This plate is the gear side of a 2 t chain hoist's frame; 4,000 a year. From the shaft axis (x right, y up, mm) it holds:

- a ball bearing, 62 outside, at 0, 0; its snap ring lies on the inner face and its balls run 3 beyond that
- bushes, 14 outside, at ±46, 0
- stay spigots, 12, at ±82, ±72
- a removable pin, 14, at -30.6, 57
- a swinging pin, 12, at 61, -73; it and the removable pin end 0.4 inside the outer face
- fixed 8 m6 pins at 0, -42; 0, -62; -2.5, -78.5; -54.5, -78.5; -65.2, 76
- fixed 6 m6 dowels at 45, 74 and -30, -74
- tabs 4 x 16, upright at -48, -48 and leaning 21° anticlockwise at 62, -27.6

The covers end at 203 x 182, with sides bowed by 4.5 and 3.5 and corners of radius 8. Worst loads: 15.5 kN on the removable pin, 25 kN on the swinging pin, 35 kN on the bearing, 8 kN on each bush.

The brief is a map of seats, so the part is a flat plate. I make it 6 mm thick: with the snap ring on the inner face, that grips the bearing evenly on both sides of its balls.

S355 is laser cut, tumbled and powder coated. The seats are cut small and finished on the mill, since the gears' 46 mm centres depend on them. The bearing bore is 61.97 mm, the pin holes 7.98 and the dowel holes 5.98, all for a press fit. The tab slots have 0.4 mm of play.

Between the bearing and each bush 46 - 31 - 7 = 8 mm of plate remains. The removable pin presses with 15,500 / (14 x 5.6) = 200 MPa. The swinging pin is the hardest case: 25,000 / (12 x 5.6) = 370 MPa, just past the steel's yield strength. It is a rare load and acts on a small area, but it must be tested.

The outline follows the covers, so that no edge stands out.

The part in build123d (millimetres):

```python
"""Gear plate."""

import math
from build123d import *

BODY_W = 203
BODY_H = 182
BODY_CORNER = (97, 87.5)
BODY_R = 8
PLATE_T = 6
STAY_SPIGOT = 12
STAY_X = 82
STAY_Y = 72
STAYS = [(x, y) for x in (STAY_X, -STAY_X) for y in (STAY_Y, -STAY_Y)]
DOWEL_D = 6
DOWELS = [(45, 74), (-30, -74)]
CROSS_PIN = 8
PIN_GRIP = 0.02
LOAD_WIRE, LOAD_PITCH, LOAD_WIDTH = LOAD_CHAIN = 8, 24, 27  # EN 818-7
LOAD_POCKETS = 4
SLACK_PAIRS = 6
ANCHOR_PAIRS = 4
SLACK_SAG = 35
SLACK_RISE = 75


def pitch_radii(wire, pitch, pockets):
    """How far the middles of the flat and of the upright links lie from a pocket wheel's axis."""
    flat, upright, turn = (pitch + wire) / 2, (pitch - wire) / 2, math.pi / pockets
    return (upright + flat * math.cos(turn)) / math.sin(turn), (flat + upright * math.cos(turn)) / math.sin(turn)


def polar(r, degrees):
    return Vector(r, 0).rotate(Axis.Z, degrees)


LOAD_FLAT_R, LOAD_R = pitch_radii(LOAD_WIRE, LOAD_PITCH, LOAD_POCKETS)
BEARING_D = 62
SEAT_GRIP = 0.03  # of the outer rings in their bores
GUIDE_R = 46
GUIDE_T = 4
GUIDE_LEG = 58
GUIDE_SPREAD = 21
FOOT_L = 20
TAB_L = 16
LEGS = [Rot(0, 0, GUIDE_SPREAD) * Pos(GUIDE_R + GUIDE_T / 2, 0), Pos(-GUIDE_R - GUIDE_T / 2, 0)]
TABS = [leg * Pos(0, FOOT_L / 2 - GUIDE_LEG) for leg in LEGS]
STRIPPER_PINS = [(0, -42), (0, -62)]
ENTRY_X = -28.5
ENTRY_Y = -92
ENTRY_HOLES = [(26, 13.5), (-26, 13.5)]
ENTRY_PINS = [(ENTRY_X + x, ENTRY_Y + y) for x, y in ENTRY_HOLES]
CENTRES = 46  # both stages mesh at 23 degrees
LAYSHAFTS = [(CENTRES, 0), (-CENTRES, 0)]
BUSH = (12, 14, 20, 7)
BOLT_D = 9.5
HOLDER_W = 60
HOLDER_PIN = 14
HOLDER_PIN_END = 12
HOLDER_PIN_Y = 57
HOOK_PIN_AT = (-LOAD_R, HOLDER_PIN_Y)
HOLDER_STOP = (-LOAD_R - HOLDER_W / 2 - 0.6 - CROSS_PIN / 2, 76)  # the empty body rests on the holder by this pin
ANCHOR_PIN_Y = -73
LINK_FLAT, LINK_UPRIGHT, PAIR = LOAD_PITCH + LOAD_WIRE, LOAD_PITCH - LOAD_WIRE, 2 * LOAD_PITCH
BOLT_IN_LINK = (LOAD_PITCH - BOLT_D) / 2
ANCHOR = (Vector(LOAD_R, BOLT_IN_LINK - LINK_UPRIGHT - (SLACK_PAIRS - ANCHOR_PAIRS) * PAIR)
          + polar(LINK_FLAT, -SLACK_SAG) + polar(LINK_UPRIGHT, SLACK_RISE))
CROSS_PINS = [*STRIPPER_PINS, *ENTRY_PINS, HOLDER_STOP]


def body_outline(inset=0):
    """The body's square with bowed sides."""
    x, y = BODY_CORNER
    with BuildSketch() as outline:
        Rectangle(2 * BODY_W, 2 * BODY_H)
        for turn in range(0, 360, 90):
            reach, bow, half = (BODY_H / 2, BODY_H / 2 - y, x) if turn % 180 else (BODY_W / 2, BODY_W / 2 - x, y)
            radius = (half ** 2 + bow ** 2) / (2 * bow)
            with Locations(Rot(0, 0, turn) * Pos(radius - reach, 0)):
                Circle(radius - inset, mode=Mode.INTERSECT)
        fillet(outline.vertices(), BODY_R - inset)
    return outline.sketch


def side_plate(inset):
    """The plate with its bearing seat, stay holes, tab slots, and the hole in which the swinging pin turns."""
    with BuildPart() as plate:
        with BuildSketch():
            add(body_outline(inset))
            with Locations(TABS):
                Rectangle(GUIDE_T + 0.4, TAB_L + 0.4, mode=Mode.SUBTRACT)
        extrude(amount=PLATE_T)
        Hole((BEARING_D - SEAT_GRIP) / 2)
        with Locations(STAYS):
            Hole(STAY_SPIGOT / 2)
        with Locations((ANCHOR.X, ANCHOR_PIN_Y)):
            Hole(HOLDER_PIN_END / 2)
    return plate.part


with BuildPart() as plate:
    add(side_plate(0))
    for places, d in ((LAYSHAFTS, BUSH[1]), (DOWELS, DOWEL_D - PIN_GRIP), (CROSS_PINS, CROSS_PIN - PIN_GRIP), ([HOOK_PIN_AT], HOLDER_PIN)):
        with Locations(places):
            Hole(d / 2)

result = plate.part
```
